Background: a drone's wings slide off for transport. The innermost rib of each wing closes its end, and holds the connector and the latch that keeps the wing on. One pattern must serve left and right, 300 pieces a year.

Requirements, with y aft from the main spar's axis and z from the chord line:
- Section: close to Clark Y, leading edge at y −89.6, chord 299 mm, at most 29 mm above the line and 9.2 mm below, inside skins 0.7 mm thick.
- Main spar: 22 mm tube at z 5.5. Rear spar: 10 mm tube at y 120, z 5.5.
- Connector: 40 × 13 mm, centred at y 52, z 8.
- Latch: a tongue 12 × 4 mm at y −45, z 6, with a head 24 mm wide behind the rib, its corners rounded to a 2 mm radius. It pulls with up to 65 N.
- Stringers: seven on each skin, 3 mm deep and 1 mm thick, the first at 13% of the chord and the others every 11.2% behind it.
- A tape covers the first 8 mm of the nose, and a solid strip fills the tail from 25 mm to 1 mm ahead of the trailing edge.

Fourteen notches and four openings in a flat plate suit the laser, so this is 3 mm aircraft plywood. It has no bevels and no marked face, so the same piece turns up in either wing.

The outline lies 0.82 mm inside the wing's surface: the skin plus a glue line. It stops short of the nose tape and the tail strip. The openings for the spars, connector and latch have 0.3 mm of play, which the glue fills.

The latch's head bears on the wood at both sides of its slot. Its rounded corners and the slot's play leave 7.7 mm of its width to bear: 65 / (7.7 × 4) = 2.1 MPa, so the rib needs no metal plate. I leave out lightening holes, because the connector and the latch already take much of the web.

The thin spots are under the main spar, where only about 2 mm of wood remains, and between the rear spar and a stringer's notch, where it is about 1.4 mm. The skin bonded below them closes the ring.

CAD program (build123d, mm):

```python
"""Root rib. x runs aft from the main spar's axis and y up from the chord line: the brief's y and z. z is the thickness."""

import math
from build123d import *

CUT = Mode.SUBTRACT
BOND = 0.12  # glue line
FIT, ROUGH_FIT = 0.1, 0.3  # play in a machined hole, and in a sintered or laser-cut one
PLY = 3
TAB_PLAY = ROUGH_FIT
ROOT_ROW, TIP_ROW = (100, 300, 28.5), (1360, 216, 18.5)  # station, chord, height above the chord plane
WING_BELOW, WING_EDGE, SPAR_AT = 8.5, 0.9, 0.3
WING_SKIN = 0.7
STRINGER, STRINGER_AT = (3, 1), [0.13 + 0.112 * k for k in range(7)]  # carbon strips on edge, at these shares of the chord
NOSE_TAPE = (8, 0.3)
EDGE_STRIP = (24, 7.3, 0.3)
ROOT_X = 118.3
TIP_X = TIP_ROW[0]
SPAR_Z, REAR_SPAR_Y = 5.5, 120
SPAR = (22, 20)
OUTER_SPAR = (19.9, 18)
REAR_SPAR = (10, 8)
SPAR_END = 800
RIB_X = (ROOT_X, 270, 420, 522, 555, 755, 885, 1010, 1190, TIP_X - PLY)  # inner faces
PLUG_Y = 52
PLUG_Z = 8
PLUG = (40, 13)
LATCH_Y = -45
LATCH_Z = 4
LATCH = (12, 4)
END_GAP, COVE_X = 2, RIB_X[5] + PLY  # a nylon flap grows 1.5 at each end in 45 K
AILERON_Y = 108
AILERON_X = (COVE_X + END_GAP, TIP_X - END_GAP)
HORN_X = 1061
WEB_Y = AILERON_Y - 14
HINGE_D = 2
BAY = (76, 62)
BAY_RIM = 6
BOOM_X = 540
SOCKET_HALF = 15


def between(first, last, at):
    """The row at a station between two rows that begin with their stations."""
    return [a + (b - a) * (at - first[0]) / (last[0] - first[0]) for a, b in zip(first[1:], last[1:])]


def foil_point(row, t, side, inset=0.0):
    """A point at t squared of the chord. The wing's section is close to Clark Y; equal heights give a symmetric one."""
    front, chord, above, below, edge = row

    def at(t):
        u = t * t
        height = below / (0.233 + 0.53 * u) if side < 0 and below != above else above * (2.42 + 0.5 * u)
        return Vector(front + chord * u, side * (t * (1 - u) * height + edge * u))

    way = (at(t + 1e-4) - at(t - 1e-4)).normalized()
    return at(t) + Vector(way.Y, -way.X) * (side * inset)


def foil_t(row, y):
    return math.sqrt((y - row[0]) / row[1])


def foil_height(row, y, side, inset=0.0):
    return foil_point(row, foil_t(row, y), side, inset).Y


def foil_edge(row, side, inset, first, last):
    return Edge.make_spline([foil_point(row, first + (last - first) * k / 16, side, inset) for k in range(17)], parameters=list(range(17)))


def foil_wire(row, inset=0.0, back=None, hinge=None):
    """A closed section, cut square at back; with a hinge, only what lies behind it, with a round nose."""
    first, last = foil_t(row, hinge) if hinge else 0, foil_t(row, back) if back else 1
    top, bottom = (foil_edge(row, side, inset, first, last) for side in (1, -1))
    edges = [top, Edge.make_line(top @ 1, bottom @ 1), bottom]
    if hinge:
        a, b = bottom @ 0, top @ 0
        edges.append(Edge.make_three_point_arc(a, (a + b) / 2 - Vector((b - a).length / 2, 0), b))
    return Wire(edges)


def wing_row(x):
    chord, above = between(ROOT_ROW, TIP_ROW, x)
    return -SPAR_AT * chord, chord, above, WING_BELOW, WING_EDGE


def trailing(row):
    return row[0] + row[1]


def aileron_hinge(x):
    """A point of the hinge line, which lies midway between the skins."""
    ends = [(at, sum(foil_height(wing_row(at), AILERON_Y, side) for side in (1, -1)) / 2) for at in AILERON_X]
    return Vector(x, AILERON_Y, *between(*ends, abs(x)))


WING_ROOM = WING_SKIN + BOND
AILERON_RIB = RIB_X.index(COVE_X - PLY)
RIB_PIN = (AILERON_Y, aileron_hinge(COVE_X - PLY / 2).Z)
WING_PARTS = {"inner": (ROOT_X, BOOM_X - SOCKET_HALF), "outer": (BOOM_X + SOCKET_HALF, TIP_X)}
EDGE_STRIPS = {"Inner edge strip": WING_PARTS["inner"], "Outer edge strip": (WING_PARTS["outer"][0], COVE_X)}
STRINGERS = {  # skin, shares of the chord, root, tip
    "Upper stringer": (1, STRINGER_AT[:5], ROOT_X, TIP_X),
    "Upper rear stringer": (1, STRINGER_AT[5:], ROOT_X, COVE_X),
    "Inner stringer": (-1, STRINGER_AT, *WING_PARTS["inner"]),
    "Outer stringer": (-1, STRINGER_AT[:2], *WING_PARTS["outer"]),
    "Middle stringer": (-1, STRINGER_AT[2:5], WING_PARTS["outer"][0], HORN_X - BAY[0] / 2 - BAY_RIM),
    "Tip stringer": (-1, STRINGER_AT[2:5], HORN_X + BAY[0] / 2 + BAY_RIM, TIP_X),
    "Outer rear stringer": (-1, STRINGER_AT[5:], *EDGE_STRIPS["Outer edge strip"]),
}


def stringer_point(x, share, side, depth=0.0):
    return foil_point(wing_row(x), math.sqrt(share), side, WING_ROOM + depth)


def stringer_notch(x, share, side):
    """In the section at x: from a stringer's inner edge out through the skin."""
    a, b = (stringer_point(x, share, side, depth) for depth in (STRINGER[0] + 0.15, -2))
    with BuildSketch() as notch:
        with Locations(Plane((a + b) / 2, x_dir=b - a, z_dir=(0, 0, 1))):
            Rectangle((b - a).length, STRINGER[1] + TAB_PLAY)
    return notch.sketch


k = 0

x = RIB_X[k]
row, short = wing_row(x + PLY), k > AILERON_RIB
back = WEB_Y if short else trailing(row) - EDGE_STRIP[0] - 1.3
with BuildPart() as plate:
    with BuildSketch():
        add(Face(foil_wire(row, WING_ROOM, back - 0.15)))
        with Locations((row[0], 0)):
            Rectangle(2 * (NOSE_TAPE[0] + 0.3), 40, mode=CUT)
        add([stringer_notch(x + PLY / 2, share, side) for side, shares, root, tip in STRINGERS.values() if root <= x < tip for share in shares], mode=CUT)
        with Locations((0, SPAR_Z)):
            Circle(((SPAR if x < SPAR_END else OUTER_SPAR)[0] + ROUGH_FIT) / 2, mode=CUT)
        if k == 0:
            with Locations((PLUG_Y, PLUG_Z)):
                Rectangle(PLUG[0] + ROUGH_FIT, PLUG[1] + ROUGH_FIT, mode=CUT)
            with Locations((LATCH_Y, LATCH_Z + LATCH[1] / 2)):
                Rectangle(LATCH[0] + TAB_PLAY, LATCH[1] + TAB_PLAY, mode=CUT)
        else:  # lightening holes, which also pass the leads
            for front, rear in ((row[0] * 0.7, -17), (18, 76)):
                top = min(foil_height(row, y, 1, 6.5) for y in (front + 4, rear - 4))
                bottom = max(foil_height(row, y, -1, 6.5) for y in (front + 4, rear - 4))
                with Locations(((front + rear) / 2, (top + bottom) / 2)):
                    SlotOverall(rear - front, round(top - bottom), mode=CUT)
        if x < BOOM_X:
            with Locations((REAR_SPAR_Y, SPAR_Z)):
                Circle((REAR_SPAR[0] + ROUGH_FIT) / 2, mode=CUT)
        if k == AILERON_RIB:
            with Locations(RIB_PIN):
                Circle((HINGE_D + FIT) / 2, mode=CUT)
    extrude(amount=PLY)

result = plate.part
```
